To hold a motor's shaft, its brake grips a disc that must slide freely on this hub while passing 30 Nm to it; at assembly the disc is pushed on blind from behind, and 4,000 hubs are made a year. Measured from a 33 mm shaft shoulder that the hub rests on, the shaft is 30 mm across with an 8 by 7 by 18 mm round-ended key, from 1 to 19 mm, that stands 3 mm proud, and a circlip in a groove that starts at 20 mm keeps the hub on the shoulder; the disc, 6 mm thick, lies from 11.8 to 17.8 mm and has 32 internal teeth of module 1.5 and 20°, 45.75 mm across their tips, with spaces 0.05 mm wide of nominal. Behind the disc a plate that doesn't turn has a 53 mm recess that ends at 20.8 mm.

The teeth are standard involutes, open at both ends, so they are hobbed on a turned C45 blank. The keyway is broached and the piece blackened.

The disc needs only 6 mm of tooth, but the key needs length. 30 Nm at the 15 mm shaft radius is 2,000 N, and the key's 10 mm of straight flank, 3 mm high, then carries 67 MPa. A 20 mm hub covers the whole key, runs right through the disc and stops 0.8 mm before the recess ends.

The teeth are 0.05 mm thin. With the disc's own 0.05 mm that makes 0.1 mm of play, or 14 minutes of arc: enough to slide, little enough for holding. They are 51 mm over the tips, 1 mm clear of the recess all round.

Tip chamfers of 1.2 mm at both ends take off the sharp corners, but they don't lead the disc on: they leave the hub's ends 48.6 mm across, and the disc's tips stand at 45.75 mm. So at assembly a guide sleeve centres the shaft, which is turned under a light push until the teeth drop in. The 30.02 mm bore slides onto the shaft.

CAD program (CadQuery, mm):

```python
"""Brake hub."""

from math import acos, cos, degrees, radians, sin, tan
import cadquery as cq

KEY_W = 8
HUB_SEAT_D = 30
HUB_L = 20
HUB_EDGE = 0.5
HUB_LEAD_IN = 1.2
HUB_PLAY = 0.02
HUB_KEYWAY = 3.3
MODULE = 1.5
TEETH = 32
BACKLASH = 0.05


def polar(r, angle):
    return r * cos(radians(angle)), r * sin(radians(angle))


def spline_teeth(root, tip, thinner):
    """Involute teeth of 20 degrees between two radii, so much thinner than half a pitch."""
    pitch = MODULE * TEETH / 2
    base = pitch * cos(radians(20))
    roll = lambda r: tan(acos(base / max(r, base))) - acos(base / max(r, base))
    half = lambda r: 90 / TEETH + degrees(roll(pitch) - roll(r) - thinner / 2 / pitch)
    step = 360 / TEETH
    teeth = cq.Workplane("XY").moveTo(*polar(root, -half(root)))
    for k in range(TEETH):
        middle = step * k
        teeth = (
            teeth
            .threePointArc(polar(pitch, middle - half(pitch)), polar(tip, middle - half(tip)))
            .threePointArc(polar(tip, middle), polar(tip, middle + half(tip)))
            .threePointArc(polar(pitch, middle + half(pitch)), polar(root, middle + half(root)))
            .threePointArc(polar(root, middle + step / 2), polar(root, middle + step - half(root)))
        )
    return teeth.close()


pitch = MODULE * TEETH / 2
bore_r = (HUB_SEAT_D + HUB_PLAY) / 2
outer_r = pitch + MODULE + HUB_PLAY / 2

# Half a section through the axis: edges chamfered at the bore, lead-ins at the teeth
blank = (
    cq.Workplane("XZ")
    .polyline([
        (bore_r + HUB_EDGE, 0),
        (outer_r - HUB_LEAD_IN, 0),
        (outer_r, HUB_LEAD_IN),
        (outer_r, HUB_L - HUB_LEAD_IN),
        (outer_r - HUB_LEAD_IN, HUB_L),
        (bore_r + HUB_EDGE, HUB_L),
        (bore_r, HUB_L - HUB_EDGE),
        (bore_r, HUB_EDGE),
    ])
    .close()
    .revolve(360, (0, 0, 0), (0, 1, 0))
)
keyway = cq.Workplane("XY").box(HUB_SEAT_D / 2 + HUB_KEYWAY, KEY_W, HUB_L, centered=(False, True, False))

hub = (
    spline_teeth(pitch - 1.25 * MODULE, pitch + MODULE, BACKLASH)
    .extrude(HUB_L)
    .intersect(blank)
    .cut(keyway)
)

result = hub
```
